A sheet-metal shield hangs through a ledge in a ceramic tube and needs something beneath the ledge to lock it there. The ledge's underside is flat between 52 and 58.4 mm across, and the tube below it has a 60 mm bore. The shield's neck, 47.5 mm outside and 0.6 mm thick, comes down through the ledge's 51 mm hole. A mandrel will widen it to 48 mm and flare it outward over the new part, which is then brazed to both neighbours at 810 °C with 0.1 mm of foil under the ledge. The ceramic shrinks far less than metal on cooling. The place is in high vacuum, near live metal at up to 125 kV. Plan for 30,000 a year.

A flat washer would give the neck a sharp corner to flare over and would pull stiffly on the ceramic as it cools. I press 0.6 mm 304L into a U-section ring instead, open towards the ledge, 48 mm inside, 58 mm outside and 6 mm high.

The outer leg stands with its thin edge on the ledge's flat face. About 3.5 mm of that leg is straight, so it can flex and yield while the steel shrinks some 0.45 mm more than the alumina. The inner leg forms a collar round the neck and gives the braze a long joint there. Silver-copper braze hardly wets bare 304L at 810 °C, so the pressed ring is nickel-plated first.

The bottom of the U is a half circle of 2.5 mm outside radius. It serves as the former for the flare and shows the field a rounded surface. The ring starts as a washer, and one pressing turns both edges up.

The model, in FreeCAD:

```python
"""Holding ring."""

import FreeCAD as App
import Part
from FreeCAD import Vector

SHIELD_T = 0.6
NECK_D = 48
RING_W, RING_H = 5, 6  # U-section of the holding ring

inner, bend = (NECK_D + SHIELD_T) / 2, (RING_W - SHIELD_T) / 2
middle = inner + bend


def trough(radius):
    """One side of the sheet: down the collar, round the bend and up again."""
    a = Vector(middle - radius, 0, RING_H)
    b = Vector(middle - radius, 0, RING_W / 2)
    low = Vector(middle, 0, RING_W / 2 - radius)
    c = Vector(middle + radius, 0, RING_W / 2)
    d = Vector(middle + radius, 0, RING_H)
    edges = [
        Part.LineSegment(a, b).toShape(),
        Part.Arc(b, low, c).toShape(),
        Part.LineSegment(c, d).toShape(),
    ]
    return a, d, edges


# A round sheet-metal shell about its mid-sheet line (radius, height)
outer_start, outer_end, outer_edges = trough(bend + SHIELD_T / 2)
inner_start, inner_end, inner_edges = trough(bend - SHIELD_T / 2)
end_rim = Part.LineSegment(outer_end, inner_end).toShape()
start_rim = Part.LineSegment(inner_start, outer_start).toShape()
profile = Part.Wire(outer_edges + [end_rim] + inner_edges[::-1] + [start_rim])

result = Part.Face(profile).revolve(Vector(0, 0, 0), Vector(0, 0, 1), 360)
Part.show(result)
```
